The user winds a drill press table up and down with this crank. Sideways distances start at the column's axis.

- Worm shaft: 14 mm across, leaving its bearing boss at 86 mm and ending at 106 mm. The last 17 mm have a flat, 6 mm from the shaft's axis.
- Handle: 70 mm long, turning on a pin with an M8 thread, parallel to the shaft.
- Table: it tilts beside the crank, and its corners reach 104 mm. The crank must turn freely at any tilt.
- With its handle, everything stays within 200 mm.
- The shaft comes down to 139 mm above the bench.
- Work: 250 N is lifted 4.73 mm a turn, at about 40% efficiency. Someone may push 100 N against a stop.
- Touched by hand, among chips and oil.
- 5,000 a year.

The table's corners decide the shape. The arm's back lies 112 mm from the column, 8 mm clear of them, so the hub has to be 35 mm long to reach back to the bearing boss.

Handle and shaft are 78 mm apart. Lifting then takes 250 × 4.73 / (2π × 0.4 × 78) = 6 N at the hand, before friction on the column.

Die casting suits 5,000 a year: A380 comes out with hub, arm and cored holes in one shot, and only the bore and two threads are machined. The 9 mm arm is hollowed from behind to 3 mm walls, which saves metal and cools evenly. Solid metal stays round the M8 thread, so the thread runs through the full 9 mm.

An M6 set screw presses on the shaft's flat. The round hub alone would give it 4.3 mm of thread; a pad on one side makes that 6.6 mm.

The model, in CadQuery:

```python
"""Crank. z runs along the shaft's axis, away from the column; z = 0 is the hub's end at the bearing boss, 86.2 mm from the column's axis."""

import math
import cadquery as cq

CAST_R = 3
WORM_SHAFT_D = 14
CRANK_R = 78
CRANK_HUB_D = 26
CRANK_EYE_D = 18
CRANK_L = 35
CRANK_T = 9
CRANK_SCREW = 10
CRANK_BOSS_D, CRANK_WALL, CRANK_GATE, CRANK_PAD = 23.5, 3, (4, 2), (12, 14)  # pad of the set screw: width, reach
HANDLE_PIN_THREAD = 8


def polar(r, angle):
    return r * math.cos(math.radians(angle)), r * math.sin(math.radians(angle))


def link(d0, d1, length):
    """Two circles, at the origin and along x, with their tangents."""
    angle = math.degrees(math.acos((d0 - d1) / 2 / length))
    (x0, y0), (x1, y1) = polar(d0 / 2, angle), polar(d1 / 2, angle)
    return (
        cq.Workplane("XY")
        .moveTo(x0, -y0)
        .lineTo(length + x1, -y1)
        .threePointArc((length + d1 / 2, 0), (length + x1, y1))
        .lineTo(x0, y0)
        .threePointArc((-d0 / 2, 0), (x0, -y0))
        .close()
        .val()
    )


def crank_pocket():
    """Hollows the arm from behind, from hub to eye."""
    r0, r1 = CRANK_HUB_D / 2 - CRANK_WALL, CRANK_EYE_D / 2 - CRANK_WALL
    hub, eye = CRANK_BOSS_D / 2 + 1.2, HANDLE_PIN_THREAD
    angle = math.degrees(math.acos((r0 - r1) / CRANK_R))
    # the corners, where the tangents of the arm meet the walls around hub and eye
    x0, y0 = polar(hub, angle - math.degrees(math.acos(r0 / hub)))
    x1, y1 = polar(eye, angle + math.degrees(math.acos(r1 / eye)))
    outline = (
        cq.Workplane("XY")
        .moveTo(x0, -y0)
        .lineTo(CRANK_R + x1, -y1)
        .threePointArc((CRANK_R - eye, 0), (CRANK_R + x1, y1))
        .lineTo(x0, y0)
        .threePointArc((hub, 0), (x0, -y0))
        .close()
        .val()
    )
    plan = cq.Sketch().face(outline).vertices().fillet(2).reset()
    return (
        cq.Workplane("XY", origin=(0, 0, CRANK_L - CRANK_T))
        .placeSketch(plan)
        .extrude(CRANK_T - CRANK_WALL, taper=4)
        .faces(">Z")
        .edges()
        .fillet(1.2)
    )


def crank_plan(outside, ledge):
    """An outline on the back of the arm, with the pad of the set screw."""
    half, reach = CRANK_PAD[0] / 2 + ledge, CRANK_PAD[1] + ledge
    # the inner corners, where the sides of the pad leave the outline
    left = cq.selectors.NearestToPointSelector((-half, -10, 0))
    right = cq.selectors.NearestToPointSelector((half, -10, 0))
    return (
        cq.Sketch()
        .push([(0, -reach / 2)])
        .rect(2 * half, reach)
        .reset()
        .vertices()
        .fillet(1.5 + ledge)
        .reset()
        .face(outside)
        .clean()
        .vertices(left + right)
        .fillet(CAST_R - ledge)
        .reset()
    )


def crank_casting():
    """Parted at the back of its arm."""
    back = CRANK_L - CRANK_T
    arm_plan = crank_plan(link(CRANK_HUB_D, CRANK_EYE_D, CRANK_R), (CRANK_HUB_D - CRANK_BOSS_D) / 2)
    boss_plan = crank_plan(cq.Workplane("XY").circle(CRANK_BOSS_D / 2).val(), 0)

    arm = (
        cq.Workplane("XY", origin=(0, 0, back))
        .placeSketch(arm_plan)
        .extrude(CRANK_T, taper=2)
        .faces(">Z")
        .edges()
        .fillet(2)
    )
    boss = cq.Workplane("XY", origin=(0, 0, back)).placeSketch(boss_plan).extrude(-back, taper=1.5)
    crank = arm.union(boss)

    # the root of the boss is the inner outline of the back of the arm
    arm_back = crank.faces("|Z").filter(lambda face: len(face.innerWires()) > 0).val()
    crank = crank.newObject(arm_back.innerWires()[0].Edges()).fillet(1)

    # the land on which the gate is trimmed
    gate = cq.Workplane("XY", origin=(-CRANK_HUB_D / 2, -CRANK_GATE[0] / 2, back)).box(
        CRANK_HUB_D / 2, CRANK_GATE[0], CRANK_GATE[1], centered=False
    )
    return crank.union(gate).cut(crank_pocket())


shaft = cq.Workplane("XY").circle(WORM_SHAFT_D / 2).extrude(CRANK_L)
pin = cq.Workplane("XY").center(CRANK_R, 0).circle(HANDLE_PIN_THREAD / 2).extrude(CRANK_L)
screw = cq.Workplane("XZ", origin=(0, 0, CRANK_SCREW)).circle(6 / 2).extrude(CRANK_HUB_D)

result = crank_casting().cut(shaft).cut(pin).cut(screw)
```
